An outer half for a toy robot's upper arm, between shoulder and elbow.

- Datum: the shoulder's lift hinge, which runs fore and aft. The inner half meets this one in the upright plane through it.
- Shoulder: a slot 10.2 mm wide with room for a 7.1 mm radius round the hinge, and a tube up to 6.6 mm across as the hinge pin. The slot's ends stop the arm, and their corners are rounded to 3.8 mm. A rubber ring, 10 mm across, presses on the rear face.
- Elbow: its axis runs sideways, 38.5 mm below and 2 mm ahead. The fork's 15 mm boss bears 4.4 mm outward of the joint plane, and a 6.4 mm tube ends at 4.2 mm.
- With the arm straight, the fork's stop faces run from the elbow axis at 14 degrees above level behind and 45 below level in front. The elbow must stop at 0 and 90 degrees.
- The inner half brings 2 mm screws, 7.6 and 24.6 mm below the datum, in tubes that end at the joint plane. Each tube's end has a nest 1.2 mm deep for a 4 mm boss.
- Load: 20 N at the hand, 100 mm below the datum.
- Yearly need: 100,000.

Two hinges at right angles meet in this piece. The shoulder's hinge lies in the joint plane, so each half carries half of that eye. It is 10 mm thick and 7 mm in radius, with a 6.8 mm bore once the halves are screwed together. The elbow's hinge crosses the plane, so its tongue is a plain disc of 7.1 mm radius with a drafted hole. Neither needs a slide, and the half leaves a two-plate mould in ABS.

Between eye and sleeve the arm narrows to a neck that passes the shoulder's slot. The hand's 20 N gives 2 N m there. On the closed section of both halves, 9.8 by 13.8 mm with rounded corners, that is about 16 MPa, which ABS bears. One screw boss stands right below the eye to keep it shut.

The sleeve's lower end is mitred from the elbow axis, 14 degrees above level behind and 45 in front. The fork's faces meet it at 0 and 90 degrees.

The model, in CadQuery:

```python
"""Left upper arm outer. The origin lies on the lift hinge, in the joint plane z = 0; x runs to the rear, y up and z outward."""

import math
import cadquery as cq

WALL = 1.7
DRAFT, RIB_DRAFT = 1, 0.6  # degrees
PLAY = 0.25  # between mouldings that move
FAR = 32  # above the highest shell

SCREW_TUBE, SCREW_BOSS, SCREW_PILOT = 6.4, 4, 1.6  # diameters of what takes a thread-forming screw
NEST, PILOT_DEEP = 1.2, 17  # a boss nests in the end of the tube opposite
UPPER_ARM = 38.5
ELBOW_AHEAD = 2
EYE_HALF, EYE_R, NECK_CORNER = 5, 7, 3.8  # the upper arm's tongue in the shoulder
SLEEVE = ((-38, -10.7, 10.9, 11, 2.4, 2.4), (-27, -11.3, 11.5, 11.6, 2.4, 2.4), (-18.4, -11.3, 11.3, 11.5, 2.4, 2.4), (-17, -10.1, 10.1, 10.3, 2.4, 2.4))
UPPER_ARM_SCREWS = ((0, -7.6, 0), (0, -24.6, 0))
SLEEVE_MARK = ((-8.6, -15), (-4.4, -15), (-6.8, -26))
ELBOW_MITRE = (14, 135)  # directions from the elbow in which the upper arm ends, behind and in front
ELBOW_BOSS_D = 15
ELBOW_TONGUE_HALF, ELBOW_TONGUE_R = 4.4, 7.1


def slope(degrees):
    return math.tan(math.radians(degrees))


def sin(degrees):
    return math.sin(math.radians(degrees))


def cos(degrees):
    return math.cos(math.radians(degrees))


def faired(rows, count=241):
    """Many rows at even steps, on curves that pass through the given ones and never overshoot them."""
    steps = [math.hypot(b[0] - a[0], max(abs(v - u) for u, v in zip(a[1:4], b[1:4]))) for a, b in zip(rows, rows[1:])]
    rates = [[(v - u) / h for u, v in zip(a, b)] for a, b, h in zip(rows, rows[1:], steps)]
    slopes = [rates[0], *([2 * p * q / (p + q) if p * q > 0 else 0 for p, q in zip(a, b)] for a, b in zip(rates, rates[1:])), rates[-1]]
    run, out = [0], []
    for h in steps:
        run.append(run[-1] + h)
    for i in range(count):
        s = run[-1] * i / (count - 1)
        k = min(sum(r <= s for r in run), len(steps)) - 1
        t, h = (s - run[k]) / steps[k], steps[k]
        out.append([(1 + 2 * t) * (1 - t) ** 2 * a + t * (1 - t) ** 2 * h * p + t * t * (3 - 2 * t) * b + t * t * (t - 1) * h * q for a, b, p, q in zip(rows[k], rows[k + 1], slopes[k], slopes[k + 1])])
    return out


def row_at(rows, y):
    k = min(max(sum(row[0] <= y for row in rows), 1), len(rows) - 1)
    t = min(max((y - rows[k - 1][0]) / (rows[k][0] - rows[k - 1][0]), 0), 1)
    return [a + t * (b - a) for a, b in zip(rows[k - 1], rows[k])]


def grown(rows, grow):
    """The rows of the form that lies by grow outside the given one (inside, if negative)."""
    table = faired(rows)
    y0, y1 = rows[0][0], rows[-1][0]
    new0, new1 = y0 - grow, y1 + grow
    pick, out = max if grow > 0 else min, []
    for row in table[::12]:
        y = new0 + (row[0] - y0) * (new1 - new0) / (y1 - y0)
        ball = [(row_at(table, y + grow * sin(a)), grow * cos(a)) for a in range(-90, 91, 3)]
        x0, x1, high = (way * pick(way * near[i] + reach for near, reach in ball) for i, way in ((1, -1), (2, 1), (3, 1)))
        out.append((y, x0, x1, high, *row_at(table, y)[4:]))
    return out


def arch(row, lean, rake):
    """One section: from x0 over the top to x1. Its feet lean in, and its plane is raked, for draft."""
    y, x0, x1, high, *fullness = row
    poles = []
    for turn in (0, 6, *range(18, 163, 18), 174, 180):
        power = 2 / (fullness[turn > 90] if turn != 90 else sum(fullness) / 2)
        swell = 3 / (2 + sin(72) ** power)
        z = high * swell * sin(min(turn, 180 - turn)) ** power
        out = math.copysign(min(swell * sin(abs(90 - turn)) ** power, 1), turn - 90)
        poles.append(cq.Vector((x0 + x1) / 2 + ((x1 - x0) / 2 - lean * z) * out, y - rake * z, z))
    # the points at the knots of the uniform cubic B-spline with these poles
    weights = [(1 / 4, 7 / 12, 1 / 6), *[(1 / 6, 2 / 3, 1 / 6)] * 7, (1 / 6, 7 / 12, 1 / 4)]
    knots = [poles[k] * a + poles[k + 1] * b + poles[k + 2] * c for k, (a, b, c) in enumerate(weights, 1)]
    tangents = [(poles[1] - poles[0]) * 3, (poles[-1] - poles[-2]) * 3]
    return cq.Edge.makeSpline([poles[0], *knots, poles[-1]], tangents, parameters=[float(k) for k in range(11)], scale=False)


def body(rows, grow=0):
    """Half of a sculpted form, standing on z = 0, smooth through its rows."""
    rows, sections = grown(rows, grow), []
    for k, row in enumerate(rows):
        a, b = rows[max(k - 1, 0)], rows[min(k + 1, len(rows) - 1)]
        steep = min(math.hypot(1, max(abs(b[1] - a[1]), abs(b[2] - a[2])) / (b[0] - a[0])), 3)
        sections.append(arch(row, slope(1.5 * DRAFT) * steep, slope(DRAFT) * (2 * k / (len(rows) - 1) - 1)))
    loft = cq.Solid.makeLoft([cq.Wire.assembleEdges([section]) for section in sections])
    skin = cq.Workplane(obj=loft).faces("%BSPLINE")
    outer = (sections[0], sections[-1])
    chords = [cq.Edge.makeLine(section.startPoint(), section.endPoint()) for section in outer]
    rim = [edge for edge in skin.edges().vals() if abs(edge.positionAt(0.5).z) < 1e-4]
    loops = [*([section, chord] for section, chord in zip(outer, chords)), [*rim, *chords]]
    flats = [cq.Face.makeFromWires(cq.Wire.assembleEdges(loop)) for loop in loops]
    return cq.Workplane(obj=cq.Solid.makeSolid(cq.Shell.makeShell([*skin.vals(), *flats])).fix())


def post(at, diameter, z0, z1, draft=RIB_DRAFT):
    """A round post of that diameter at z0, narrowing toward z1 by its draft (widening, if that is negative)."""
    high = abs(z1 - z0)
    return cq.Workplane(obj=cq.Solid.makeCone(diameter / 2, diameter / 2 - high * slope(draft), high, cq.Vector(*at, z0), cq.Vector(0, 0, z1 - z0)))


def half_turned(profile):
    """A profile of (radius, x) revolved about the x axis, above z = 0."""
    return cq.Workplane("XY").polyline([(x, r) for r, x in profile]).close().revolve(180, (0, 0, 0), (1, 0, 0))


def polar(radius, angle, about=(0, 0)):
    return about[0] + radius * cos(angle), about[1] + radius * sin(angle)


def post_diameter(reach, z):
    """A screw's tube at height z in its own half: the hinges turn on these."""
    return SCREW_TUBE + 2 * (z + reach) * slope(RIB_DRAFT)


def screw_boss(x, y, reach):
    """The boss that nests in the tube opposite, with its pilot hole."""
    end = reach - NEST
    swell = (FAR - end) * slope(RIB_DRAFT)
    profile = (
        (SCREW_PILOT / 2 + 0.25, end),
        (SCREW_BOSS / 2 - 0.25, end),
        (SCREW_BOSS / 2, end + 0.4),
        (SCREW_BOSS / 2 + swell, FAR),
        (0, FAR),
        (0, end + PILOT_DEEP),
        (SCREW_PILOT / 2 - PILOT_DEEP * slope(RIB_DRAFT), end + PILOT_DEEP),
        (SCREW_PILOT / 2, end + 0.4),
    )
    return cq.Workplane("YZ", origin=(x, y, 0)).polyline(profile).close().revolve(360, (0, 0, 0), (0, 1, 0))


LIFT_REACH = EYE_HALF - 0.2
ELBOW_REACH = ELBOW_TONGUE_HALF - 0.2
ELBOW = (-ELBOW_AHEAD, -UPPER_ARM)  # on the upper arm


def elbow_sector(first, last, gap):
    """What lies between two directions from the elbow, less a gap along both."""
    middle = (first + last) / 2
    about = polar(gap / sin((last - first) / 2), middle, ELBOW)
    corners = [about, polar(50, first, about), polar(70, middle, about), polar(50, last, about)]
    return cq.Workplane("XY").polyline(corners).close().extrude(FAR, taper=DRAFT)


def neck(r, half, corner, top):
    return (
        cq.Workplane("XZ", origin=(0, top, 0))
        .polyline([(-half, 0), (half, 0), (half - 0.1, r), (0.1 - half, r)])
        .close()
        .extrude(20 + top)
        .edges("|Y")
        .edges(">Z")
        .fillet(corner)
    )


relief = ELBOW_BOSS_D + 2 * PLAY + 0.3
eye = half_turned((
    (0, -EYE_HALF - 0.05),
    (EYE_R - 0.6, -EYE_HALF + 0.05),
    (EYE_R, 0.6 - EYE_HALF),
    (EYE_R, EYE_HALF - 0.6),
    (EYE_R - 0.6, EYE_HALF - 0.05),
    (0, EYE_HALF + 0.05),
))
mark = cq.Workplane("XY", origin=(0, 0, 3)).polyline(SLEEVE_MARK).close().extrude(FAR - 3).cut(body(SLEEVE, -0.5))

skin = (
    body(SLEEVE)
    .intersect(elbow_sector(*ELBOW_MITRE, 0.03))
    .cut(mark)
    .cut(post(ELBOW, relief, ELBOW_TONGUE_HALF - 0.1, FAR, -DRAFT))  # for the elbow's boss
    .union(post(ELBOW, 2 * ELBOW_TONGUE_R, 0, ELBOW_TONGUE_HALF, DRAFT))
    .union(eye)
    .union(neck(EYE_R - 0.12, EYE_HALF - 0.1, NECK_CORNER, 0))
)

# the room that the mould's core leaves in the shell
lift_r = post_diameter(LIFT_REACH, EYE_HALF) / 2 + 0.1
room = (
    body(SLEEVE, -WALL)
    .intersect(elbow_sector(*ELBOW_MITRE, 0.03 + WALL))
    .cut(post(ELBOW, relief + 2 * WALL, ELBOW_TONGUE_HALF - WALL, FAR, -DRAFT))
    .union(neck(EYE_R - WALL, EYE_HALF - WALL + 0.2, NECK_CORNER - WALL, -5))
    .union(half_turned(((0, -EYE_HALF - 1), (lift_r, -EYE_HALF - 1), (lift_r, EYE_HALF + 1), (0, EYE_HALF + 1))))
    .union(post(ELBOW, post_diameter(ELBOW_REACH, -ELBOW_TONGUE_HALF) + 0.2, ELBOW_TONGUE_HALF + 0.1, 0, -DRAFT))
)

above = cq.Workplane("XY").box(400, 400, 100, centered=(True, True, False))
for screw in UPPER_ARM_SCREWS:
    boss = screw_boss(*screw)
    skin = skin.union(boss.cut(above))
    room = room.cut(boss)

result = skin.cut(room)
```
